Owners reset the robot with a fingertip on its underside. The key between finger and switch is yours; 40,000 a year, white like the shell.

Heights are from the underside, upward. The key moves in a round hole of 6.04 mm, whose mouth flares to 6.8 mm. The hole's guide ends at 2.6 mm in a flat rim, 8.6 mm across. The switch's button, 3.5 mm across, has its tip at 3.8 mm. It needs 1.6 N and moves 0.25 mm. The switch's body starts at 4.6 mm.

The key must not fall out, stand proud of the underside or press the button by itself. The floor passes only 2.8 mm below.

A plain stepped button does this. The stem is 5.8 mm across, which leaves 0.12 mm a side in the hole, enough to slide without wobbling much. It ends 0.1 mm inside the underside, so it doesn't stand proud, and its edge is rounded by 0.4 mm for the finger.

A 7.2 mm flange rests on the guide's rim and keeps the key in. At 0.8 mm thick its top lies at 3.4 mm, 0.4 mm short of the button. That idle travel makes sure that the switch is never held down by tolerances. A full press is then 0.4 + 0.25 = 0.65 mm.

The load is a fingertip, so ABS to match the shell will do. The mould parts at the flange, and the gate goes into the flange's edge, out of sight and off the sliding stem.

The model, in CadQuery:

```python
"""Reset key. z points up from the height of the wheels' axle; the underside lies 41.7 mm below that, at BELLY."""

import cadquery as cq

BELLY = -41.7
KEY_D = 5.8
KEY_SEAT = -39.1
KEY_FLANGE_D = 7.2
KEY_FLANGE = 0.8

result = (
    cq.Workplane("XY", origin=(0, 0, KEY_SEAT))
    .circle(KEY_D / 2)
    .extrude(-(KEY_SEAT - BELLY - 0.1))
    .faces("<Z")
    .edges()
    .fillet(0.4)
    .union(
        cq.Workplane("XY", origin=(0, 0, KEY_SEAT))
        .circle(KEY_FLANGE_D / 2)
        .extrude(KEY_FLANGE)
    )
)
```
